Design the holder that carries one cup post beside a rail of a vacuum take-out tool. The post is round, 13.96 mm in diameter and 80 mm long, and stands square to the rail's face. The setter must be able to slide it 60 mm lengthwise, turn it freely and lock it with a hand key.

Measure from the centreline of the rail's face. The rail is 25 mm wide. Two M4 screws stand on that line, 9.5 mm apart along the rail, over a nut in its slot. A strip 20 by 9 mm lies under their heads. The post's axis must be adjustable from 23.5 to 65 mm off the line, on either side and also with the holder hung underneath.

A hand may push the post with 100 N, 93 mm above the rail's face. The clamp stays tight for years in damp air. Quantity: 480 a year.

A clamp that stays tight in damp air rules out alloys prone to stress cracking, so I take 6061-T6, milled, tumbled and anodised.

The tongue is 20 by 8 mm, flush with the collar, with two parallel slots, one for each screw, so the bracket can't swing as it slides. The post's axis moves from 19.5 mm, where the post meets the rail's side, to 68 mm. The collar is 8 mm thick and leaves the post 72 mm of travel.

A 1 mm slit and an M4 pinch screw close the 14 mm bore. Both are turned 25°, so the key slants away from the rail. At 2.5 kN the collar's 3 by 8 mm wall sees 2500 · 10.5/8.5/24 = 129 MPa, against a yield of 240.

The hand's push along the tongue makes 100 · 89 / (11 · 8²/6) = 76 MPa in its slotted length. Hung underneath, the lever is 92 mm and makes 78 MPa, well below the yield. A push across twists the tongue, and that sets its thickness. The slots leave strips 3, 5 and 3 mm wide. Taken as free bars in a 5 mm tongue, the middle one would carry 61% of 9350 N·mm and see 0.61 · 9350 / (0.208 · 5³) = 219 MPa of shear, against 139 at yield. So the tongue is 8 mm thick, as the collar is. The twist is then 9200 N·mm, and the middle strip carries 65% and sees 0.65 · 9200 / (0.234 · 8 · 5²) = 128 MPa. That is close to the yield, and still needs a test.

I ask the designer of the rail's fixings for M4 × 16 screws in place of M4 × 12. Through the 2 mm strip and the tongue they reach 6 mm below the rail's face, well into the nut and clear of the slot's floor.

The model, in build123d:

```python
"""Clamp bracket. The post's axis is z, and z = 0 is the bracket's mid-height, 4 mm above the rail's face;
the tongue lies on the rail, and the collar stands out beside the rail."""

from math import cos, radians, sin
from build123d import *

M4 = 4
M4_CLEAR = 4.5
CLAMP_BORE = 14
BRACKET_L, BRACKET_W, BRACKET_T = 75, 20, 8  # the slotted tongue needs the full thickness against twist
SLOT_PITCH, SLOT_FROM, SLOT_TO = 9.5, 18, 68
SKEW, PINCH_R, PINCH_SEAT, COLLAR_END, COLLAR_ROUND, SLIT = 25, 10.5, 10, 14.5, 3, 1
DOUBLE_HOLES = [(-SLOT_PITCH / 2, 0), (SLOT_PITCH / 2, 0)]


def skewed(out, across):
    """A point of the collar: out along its slit, across it toward the pinch screw's head."""
    c, s = cos(radians(SKEW)), sin(radians(SKEW))
    return (-out * c - across * s, -out * s + across * c)


def bracket_outline():
    c, s, side = cos(radians(SKEW)), sin(radians(SKEW)), BRACKET_W / 2
    return [skewed(COLLAR_END, (COLLAR_END * s - side) / c), (BRACKET_L, -side), (BRACKET_L, side),
            skewed((PINCH_SEAT * c - side) / s, PINCH_SEAT), skewed(COLLAR_END, PINCH_SEAT)]


COLLAR_PINCH = Plane((*skewed(PINCH_R, PINCH_SEAT), 0), x_dir=(*skewed(1, 0), 0), z_dir=(*skewed(0, 1), 0))

with BuildPart() as part:
    with BuildSketch():
        Polygon(*bracket_outline(), align=None)
    extrude(amount=BRACKET_T / 2, both=True)
    nose = part.faces().sort_by(Axis((0, 0, 0), (*skewed(1, 0), 0)))[-1]
    fillet(nose.edges().filter_by(Plane.XY), COLLAR_ROUND)
    with BuildSketch():
        Circle(CLAMP_BORE / 2)
        with Locations(*[((SLOT_FROM + SLOT_TO) / 2, y) for y, _ in DOUBLE_HOLES]):
            SlotCenterToCenter(SLOT_TO - SLOT_FROM, M4_CLEAR)
        Rectangle(COLLAR_END + 1, SLIT, rotation=SKEW, align=(Align.MAX, Align.CENTER))
    extrude(amount=BRACKET_T, both=True, mode=Mode.SUBTRACT)
    with Locations(COLLAR_PINCH):
        Hole(M4_CLEAR / 2, PINCH_SEAT)
        Hole(M4 / 2, BRACKET_W)

result = part.part
```
